Each pole of a 12 kV breaker has a live moving stem that an earthed drive below must push and pull. The link between them has to insulate. Datum is the stem's end face, with the contacts closed. An M10 stud from the stem reaches 16 down into the link, on the axis. From below, an M12 drive rod screws 20 into it. An earthed steel deck, with a hole for that rod, lies 170 under the datum. The link moves 9 toward it at 0.8 m/s. It runs inside a round bore of 72 and must not touch it. In the closed position it carries 1,500 N in compression for years. Between the live and earthed ends, 120 of air is the least; tests are 42 kV for a minute and 75 kV impulse. 900 a year.

Compression, insulation and a thread at each end suit epoxy cast round two brass inserts, M10 above and M12 below.

The length is 140: 20 more than the air gap, and with the breaker open still 21 clear of the deck. Seven ribs, 50 across on a 34 core, bring the path over the surface to about 220. They leave 11 to the bore all round. Their flanks lean 2 in 8, so the mould can part along the axis.

The upper insert's seat is 18 across and 24 deep, the lower one 24 across and 32 deep, with 84 of solid resin between them. The weakest section is the ring round the lower insert: a 34 circle less a 24 one is 455 mm², so 1,500 N gives 3.3 MPa. That low stress suits a resin under load for years.

The model, in build123d:

```python
"""Insulating rod. z = 0 is its lower end, 140 under the stem's end face, and z points up to the stem."""

from build123d import *

INSERTS = {6: (11, 16, 12), 8: (14, 18, 14), 10: (18, 24, 19), 12: (24, 32, 26)}  # thread: outside, length, depth
PULL_ROD_L = 140
PULL_ROD_D = (34, 50)
X, Y, Z = Vector(1, 0, 0), Vector(0, 1, 0), Vector(0, 0, 1)
WAYS = {"X": X, "Y": Y, "Z": Z}
CUT = Mode.SUBTRACT
MIDDLE = [(0, 0)]


def across(axis, at):
    return {"X": Plane.YZ.offset(at), "Y": Plane.XZ.offset(-at), "Z": Plane.XY.offset(at)}[axis]


def span(pair):
    return pair[1] - pair[0]


def boss(axis, reach, d, centres=MIDDLE, mode=Mode.ADD):
    with BuildSketch(across(axis, reach[0])) as circles:
        with Locations(*centres):
            Circle(d / 2)
    extrude(circles.sketch, amount=span(reach), dir=WAYS[axis], mode=mode)


def drill(axis, reach, d, centres=MIDDLE):
    boss(axis, reach, d, centres, CUT)


def turned(corners, mode=Mode.ADD):
    """A half section of corners (diameter, z) or (diameter, z, radius), revolved about Z."""
    with BuildSketch(Plane.XZ) as section:
        Polygon(*[(c[0] / 2, c[1]) for c in corners], align=None)
        for d, z, radius in (c for c in corners if len(c) > 2):
            fillet(section.vertices().sort_by_distance((d / 2, z, 0))[0], radius)
    revolve(section.sketch, Axis.Z, mode=mode)


def sheds(core, shed, reach, count):
    """Corners for turned(): drafted ribs with rounded tips, from the first rib's middle to the last's."""
    heights = [reach[0] + k * span(reach) / (count - 1) for k in range(count)]
    return [c for z in heights for c in ((core, z - 4.5), (shed, z - 2.5, 2), (shed, z + 2.5, 2), (core, z + 4.5))]


def insert_seats(thread, face, way, centres=MIDDLE):
    outside, long, _ = INSERTS[thread]
    drill("Z", sorted((face, face - way * long)), outside, centres)


core, shed = PULL_ROD_D
with BuildPart() as part:
    turned([(0, 0), (core, 0), *sheds(core, shed, (16, PULL_ROD_L - 16), 7), (core, PULL_ROD_L), (0, PULL_ROD_L)])
    insert_seats(12, 0, -1)
    insert_seats(10, PULL_ROD_L, 1)

result = part.part
```
